Three planets drive the load through this part: 50 N m both ways, with 450 N sideways at 29 mm and 430 N of thrust; 1,500 a year. From the rear face of its front bearing (17 × 10, DIN 471 circlip), positive toward the load, a hub takes a 16 mm shaft end from 12.5 to 44.5, with a 5 × 5 × 25 key and an M5 end screw; a 22 × 7 bearing for the sun's tip sits inside from -14 to -7; a bearing of 50 mm bore sits outside from -37 to -30. The planets, 20.8 across and 12.8 wide with a 0.5 washer each side, turn 19.2 mm from the axis, centred at -22.5, on pins 8 mm thick with 6 mm front ends; the 20.8 mm sun enters from behind, and the housing narrows to 31 mm at -7.5.

Pins held at both ends bend far less, so the planets sit between two cheeks, 9 and 7 mm thick and 14 mm apart. Shaft, cheeks and the posts between them are one piece of tempered 42CrMo4, with no joint to slip under 50 N m.

The planets then have to enter from the side. A 50 mm disc cutter, centred 33 mm from the axis, cuts each window. It clears the planet by 0.8 mm and leaves three posts 7.2 mm thick at their narrowest. The pin holes run in line through both cheeks, 7.99 mm behind and 5.98 in front.

A 23 mm bore admits the sun and the small bearing, which sits in a 21.99 mm pocket. A 53 mm rim behind the large bearing takes a pull on the shaft. The 29 mm hub passes the housing with 1 mm all round.

The bearing seats are ground between centres. The 16 mm end sees 62 MPa in plain torsion; at the keyway I estimate 200.

CAD program (build123d, mm):

```python
"""Output shaft. Shaft and planet carrier in one, with the origin on the front bearing's shoulder."""

from math import cos, hypot, radians
from build123d import *

EDGE, BREAK = 0.5, 0.3  # chamfers
ADAPTER_L = 15
RING_L = 16
NECK_L = 7
FLANGE_T = 10
PILOT_H = 5  # higher than a NEMA 34 motor's 2: the machine needs a through bore or a recess of 5.5
TAP_ROOM = 3  # drilled beyond each thread
SPIGOT_H = 2
SHAFT_TIGHT = 0.01
KEY_TIGHT = 0.02
PIN_TIGHT, PIN_END_TIGHT, POCKET_TIGHT = 0.01, 0.02, 0.01  # in the carrier: planet pins in its rear and front cheek, the 608
RELIEF_W, RELIEF_H = 1.3, 0.2  # undercut at ground shoulders
B6003 = (17, 35, 10)  # front of the carrier
B6810 = (50, 65, 7)  # rear of the carrier, so that the planets lie between its bearings
B608 = (8, 22, 7)
CLIP17 = (17, 16.2, 1, 2.3, 3.8, 1.7)
CLIP_PLAY = 0.1
KEY_W = 5
KEY_IN_SHAFT = 3
OUTPUT_KEY_L = 25
MODULE = 0.8
SUN_TEETH, PLANET_TEETH, PLANETS = 24, 24, 3
ORBIT_R = MODULE * (SUN_TEETH + PLANET_TEETH) / 2
PIN_D = 8
PIN_END_D = 6
WASHER_T = 0.5
CARRIER_D, CARRIER_T, CARRIER_GAP, CARRIER_BORE, CARRIER_HUB_D = 49.5, 7, 14, 23, 29
RIM_D, RIM_T = 53, 1.5  # behind the rear bearing, which takes a pull on the shaft; the front one takes a push
WINDOW_D, WINDOW_AT = 50, 33  # each planet's window is the cut of a disc cutter, so far from the axis
POCKET_SUNK, POCKET_RELIEF_D, POCKET_RELIEF_H = 1.5, 19, 0.5  # the 608 in the front cheek
SHAFT_D, SHAFT_L, KEY_FROM_END = 16, 32, 3  # keyed shaft 16
SEAT_PROUD = 2.5
SHOULDER_D, SHOULDER_H = 22, 1.5  # bearing shoulder
CENTRE_D = 4  # 60 degree centre holes
HUB_SCREW, HUB_CORE, HUB_TAP_L, HUB_CENTRE_D = 5, 4.2, 12.5, 7  # tapped centre after DIN 332 D, for a hub's end screw
X_RING = ADAPTER_L
X_NECK = X_RING + RING_L
FLANGE_FACE = NECK_L + FLANGE_T
HOUSING_L = FLANGE_FACE + PILOT_H
X_PILOT = X_NECK + HOUSING_L
X_OUTPUT = X_PILOT - B6003[2]
X_REAR = X_RING - SPIGOT_H - B6810[2]  # the rear bearing lies against the ring gear's spigot
X_SUN = X_REAR + B6810[2] + WASHER_T
X_CHEEK = X_SUN + CARRIER_GAP
X_TIP = X_CHEEK + POCKET_SUNK
CARRIER_SEAT, WINDOW, CHEEK, POCKET = (x - X_OUTPUT for x in (X_REAR, X_SUN, X_CHEEK, X_TIP))
CARRIER_BACK, POCKET_FLOOR = CARRIER_SEAT - RIM_T, POCKET + B608[2]
PIN_L = CHEEK - CARRIER_BACK
OUTPUT_SEAT_L = B6003[2] + SEAT_PROUD
OUTPUT_END = OUTPUT_SEAT_L + SHAFT_L
OUTPUT_KEY_AT = OUTPUT_END - KEY_FROM_END - OUTPUT_KEY_L / 2
UP = (Align.CENTER, Align.CENTER, Align.MIN)


def broken(corners):
    """Corners (diameter, z) of a turned outline; a third number chamfers that corner."""
    points = []
    for k, (d, z, *size) in enumerate(corners):
        if not size:
            points.append((d, z))
            continue
        for d2, z2, *_ in (corners[k - 1], corners[(k + 1) % len(corners)]):
            share = size[0] / hypot((d2 - d) / 2, z2 - z)
            points.append((d + (d2 - d) * share, z + (z2 - z) * share))
    return points


def section(*corners):
    """Half section of a turned piece, to be revolved about Z."""
    with BuildSketch(Plane.XZ) as half:
        Polygon(*[(d / 2, z) for d, z in broken(corners)], align=None)
    return half.sketch


def band(d1, d2, z, width):
    """Half section of a groove or a plain ring."""
    return section((d1, z), (d2, z), (d2, z + width), (d1, z + width))


def centre(d, z, way):
    """Mouth and point of a 60 degree centre hole in the face at z."""
    return [(d, z), (0, z + way * d * cos(radians(30)))]


def clip_groove(clip, z):
    seat, groove, thickness = clip[:3]
    return band(groove, 2 * seat - groove, z, thickness + CLIP_PLAY)


def relief(d, z):
    return band(d - 2 * RELIEF_H, d + 2 * RELIEF_H, z, RELIEF_W)


def key_seat(shaft_d, z, length, width=KEY_W - KEY_TIGHT):
    """Outline of a key on the floor of its keyway, on the +X side of a shaft."""
    with BuildSketch(Plane((shaft_d / 2 - KEY_IN_SHAFT, 0, z), x_dir=(0, 0, 1), z_dir=(1, 0, 0))) as seat:
        SlotOverall(length, width)
    return seat.sketch


def carrier_outline(stock=0):
    """Corners from the shaft's end to the carrier's rim, with so much stock on the ground diameters."""
    end, seat, rear, front = SHAFT_D + stock, B6003[0] + SHAFT_TIGHT + stock, B6810[0] + SHAFT_TIGHT + stock, CHEEK + CARRIER_T
    return [(end, OUTPUT_END, EDGE + stock / 2), (end, OUTPUT_SEAT_L), (seat, OUTPUT_SEAT_L, 0.2 + stock / 4), (seat, 0), (SHOULDER_D, 0),
            (SHOULDER_D, -SHOULDER_H), (CARRIER_HUB_D, -SHOULDER_H, EDGE), (CARRIER_HUB_D, front), (CARRIER_D, front, BREAK),
            (CARRIER_D, WINDOW), (rear, WINDOW - WASHER_T), (rear, CARRIER_SEAT), (RIM_D, CARRIER_SEAT)]


def carrier_hollow():
    """Corners of the sun's room and the 608's pocket, from the back face inward."""
    pocket = B608[1] - POCKET_TIGHT
    return [(CARRIER_BORE, CARRIER_BACK, EDGE), (CARRIER_BORE, POCKET - EDGE), (pocket, POCKET), (pocket, POCKET_FLOOR),
            (POCKET_RELIEF_D, POCKET_FLOOR), (POCKET_RELIEF_D, POCKET_FLOOR + POCKET_RELIEF_H)]


with BuildPart() as shaft:
    revolve(section(*centre(HUB_CENTRE_D, OUTPUT_END, -1)[::-1], *carrier_outline(), (RIM_D, CARRIER_BACK, BREAK),
                    *carrier_hollow(), *centre(CENTRE_D, POCKET_FLOOR + POCKET_RELIEF_H, 1)), Axis.Z)
    for groove in (relief(B6003[0], 0), relief(B6810[0], CARRIER_SEAT), clip_groove(CLIP17, B6003[2])):
        revolve(groove, Axis.Z, mode=Mode.SUBTRACT)
    extrude(key_seat(SHAFT_D, OUTPUT_KEY_AT, OUTPUT_KEY_L), KEY_W, mode=Mode.SUBTRACT)
    with Locations((0, 0, OUTPUT_END)):
        CounterBoreHole(HUB_CORE / 2, HUB_SCREW / 2, HUB_TAP_L, HUB_TAP_L + TAP_ROOM)
    with Locations((0, 0, WINDOW)), PolarLocations(WINDOW_AT, PLANETS):
        Cylinder(WINDOW_D / 2, CARRIER_GAP, align=UP, mode=Mode.SUBTRACT)
    with Locations(Plane.XY.offset(CARRIER_BACK).reverse()), PolarLocations(ORBIT_R, PLANETS):
        CounterBoreHole((PIN_END_D - PIN_END_TIGHT) / 2, (PIN_D - PIN_TIGHT) / 2, PIN_L - WASHER_T)

result = shaft.part
```
